- Ends a bent steel conduit, 28 across with a 1.5 wall, that guards a robot arm's 9 mm cable under a cart's worktop.
- Datum: the mounting face, square to the conduit's axis. The conduit stops 1 mm short of it.
- One end mounts under a 25.4 mm slab, the other on a 1.9 mm sheet. Both have a 25 mm cable hole and two 4.5 mm holes opposite each other on a 36 circle.
- Screws come through from the far side: M4 × 35 at the slab, M4 × 12 at the sheet.
- The joint to the conduit is permanent and must survive a knock.
- Coolant splashes.
- 80 a year, two per cart.

Both ends share a hole pattern, so one collar serves both. It is turned from S235 bar, which welds to the steel conduit. Bare, it would rust in the coolant, so the conduit and its collars are painted once they are welded, with the threads plugged.

The screws reach 9.6 mm past the slab and 10.1 mm past the sheet, so the two M4 threads are 12 mm deep. On the 36 circle they need metal on both sides: with a 28.12 bore and a 44 outside, about 2 mm is left inside and outside each thread.

The bore gives the conduit 0.06 mm all round and holds it over nearly 25 of the collar's 26 mm, so the weld doesn't have to keep it straight. Toward the weld the outside tapers to 36 mm. That leaves a 3.9 mm wall beside the conduit's 1.5, so less metal has to be heated. A small chamfer leads the conduit in.

The part in CadQuery (millimetres):

```python
"""Conduit collar."""

import cadquery as cq

PITCH = {2.5: 0.45, 3: 0.5, 4: 0.7, 5: 0.8, 6: 1, 8: 1.25, 10: 1.5}
TAP_DRILL = {2.5: 2.05, 3: 2.5, 4: 3.3, 5: 4.2, 6: 5, 8: 6.8, 10: 8.5}
LEAD_IN = 0.5
CONDUIT_D = 28
COLLAR_D = 44
COLLAR_L = 26
COLLAR_CIRCLE = 36


def section(*points):
    """A half section (radius, height) to revolve about z."""
    return cq.Workplane("XZ").polyline(points).close()


def tapped(holes, d, depth):
    """A thread at its major diameter; a blind one has the tap drill's two further pitches."""
    return holes.cboreHole(TAP_DRILL[d], d, depth, depth + 2 * PITCH[d])


def make_conduit_collar():
    r, bore = COLLAR_D / 2, CONDUIT_D / 2 + 0.06
    collar = section(
        (bore, 0),
        (r, 0),
        (r, -COLLAR_L + 8),
        (r - 4, -COLLAR_L + 4),
        (r - 4, -COLLAR_L),
        (bore + LEAD_IN, -COLLAR_L),
        (bore, LEAD_IN - COLLAR_L),
    ).revolve(360, (0, 0, 0), (0, 1, 0))
    holes = collar.faces(">Z").workplane(origin=(0, 0, 0)).polarArray(COLLAR_CIRCLE / 2, 90, 360, 2)
    return tapped(holes, 4, 12)


result = make_conduit_collar()
```
